A survey boat is lifted by a hoop on its stern deck. The bar is 56 mm above the deck, and a jerk of 720 N along the keel, shared by two feet, would twist the 4 mm plastic deck. One of these under each foot must carry the moment down to the hull's floor. That is 300 a year, in damp, salty air.

Origin: the hoop's M8 screw, at the underside of its 19 mm sealing washer below the deck; x aft, z up. A plastic post 20 mm across, drilled for a 4.2 mm screw, has its top at x -49, z -127. The transom's inner face is at x 12, curving to x 10 at 21 mm outboard. A hatch recess hangs to z -4 ahead of x -20. An electronics tray ends at x -44, with its underside at z -107; you may reach below it.

Each foot passes on 360 N x 56 mm = 20 N m. I carry it in one Z of 4 mm 5052 sheet: laser-cut, bent twice, drilled after bending so that the holes land true, and anodised.

The upper flange and the top of the leg are 52 mm wide. Even if the deck took nothing, 20 N m on 52 x 4 mm at the washer's edge gives 145 MPa. This sheet, in temper H32, typically yields at 193, but only 160 is guaranteed; a flange of 42 mm would bear 180 MPa, 20 over. The aft corners are at x 3.5, clear of the transom. The leg tapers to 16 mm at the bottom, as the moment dies away towards the post.

The bends have a 6 mm inside radius. The upper one curves clear of the hatch recess, and the lower flange reaches forward under the tray to the post. The aft edge is an arc, which keeps its corners off the curved transom. Holes are 9 mm for the M8 and 4.5 mm for the post's screw.

The model, in CadQuery:

```python
"""Hoop backing. About the hoop's screw; its top is z = 0."""

import cadquery as cq

WALL = 4
Z_DECK = 276
Z_STEP = 127
CLEAR = {3: 3.4, 4: 4.5, 5: 5.5, 6: 6.6, 8: 9, 12: 12.2, 16: 16.25}  # clearance holes
HOOP_WASHER = (8.2, 19, 2)  # bonded sealing washer M8, one on each face of a backing
BACKING_T, BACKING_BEND_R, BACKING_CROWN = 4, 6, 6  # its aft edge is an arc, clear of the transom
BACKING_PAD, BACKING_TOE = (10, 52), (23, 16)  # its upper and lower flange: from the screw to the bend, and width
TOE_X = -(BACKING_PAD[0] + 2 * BACKING_BEND_R + BACKING_T + BACKING_TOE[0])  # from the hoop's screw to the toe's
BAR_CORNER_R = 2
TRAY_FOOT = (20, 12)
MELT_IN = 0.04  # the post is drawn this far into the hull's floor; the real weld sinks it some tenths
Z_BACKING, Z_TOE = Z_DECK - WALL - HOOP_WASHER[2], Z_STEP + WALL + TRAY_FOOT[1] - MELT_IN  # each hoop backing stands on a welded foot under the tray


def backing_flanges(drop):
    """The hoop backing's pad and toe, each with its screw's hole."""
    (pad_l, pad_w), (toe_l, toe_w), tip = BACKING_PAD, BACKING_TOE, HOOP_WASHER[1] / 2
    pad = (
        cq.Workplane("XY")
        .moveTo(tip - BACKING_CROWN, pad_w / 2)
        .lineTo(-pad_l, pad_w / 2)
        .lineTo(-pad_l, -pad_w / 2)
        .lineTo(tip - BACKING_CROWN, -pad_w / 2)
        .threePointArc((tip, 0), (tip - BACKING_CROWN, pad_w / 2))
        .close()
        .extrude(-BACKING_T)
        .edges("|Z").edges(">X").fillet(BAR_CORNER_R)
        .faces(">Z").workplane(origin=(0, 0, 0)).hole(CLEAR[8])
    )
    toe = (
        cq.Workplane("XY", origin=(TOE_X, 0, -drop))
        .moveTo(toe_l, -toe_w / 2)
        .lineTo(0, -toe_w / 2)
        .threePointArc((-toe_w / 2, 0), (0, toe_w / 2))
        .lineTo(toe_l, toe_w / 2)
        .close()
        .extrude(BACKING_T)
        .faces(">Z").workplane(origin=(TOE_X, 0, 0)).hole(CLEAR[4])
    )
    return pad, toe


outer, drop = BACKING_BEND_R + BACKING_T, Z_BACKING - Z_TOE
(pad, toe), (pad_l, pad_w), (toe_l, toe_w) = backing_flanges(drop), BACKING_PAD, BACKING_TOE

backing = (
    cq.Workplane("YZ", origin=(-pad_l - outer, 0, 0))  # the leg tapers as the moment dies away
    .polyline([(pad_w / 2, -outer), (-pad_w / 2, -outer), (-toe_w / 2, outer - drop), (toe_w / 2, outer - drop)])
    .close()
    .extrude(BACKING_T)
)
for (x, z), (side_x, side_z), width in (((-pad_l, -outer), (-1, 1), pad_w), ((TOE_X + toe_l, outer - drop), (1, -1), toe_w)):
    quadrant = cq.Workplane("XY", origin=(x + side_x * outer / 2, 0, z + side_z * outer / 2)).box(outer, width, outer)
    bend = (
        cq.Workplane("XZ", origin=(x, 0, z))
        .circle(outer)
        .circle(BACKING_BEND_R)
        .extrude(width / 2, both=True)
        .intersect(quadrant)
    )
    backing = backing.union(bend)

result = backing.union(pad).union(toe)
```
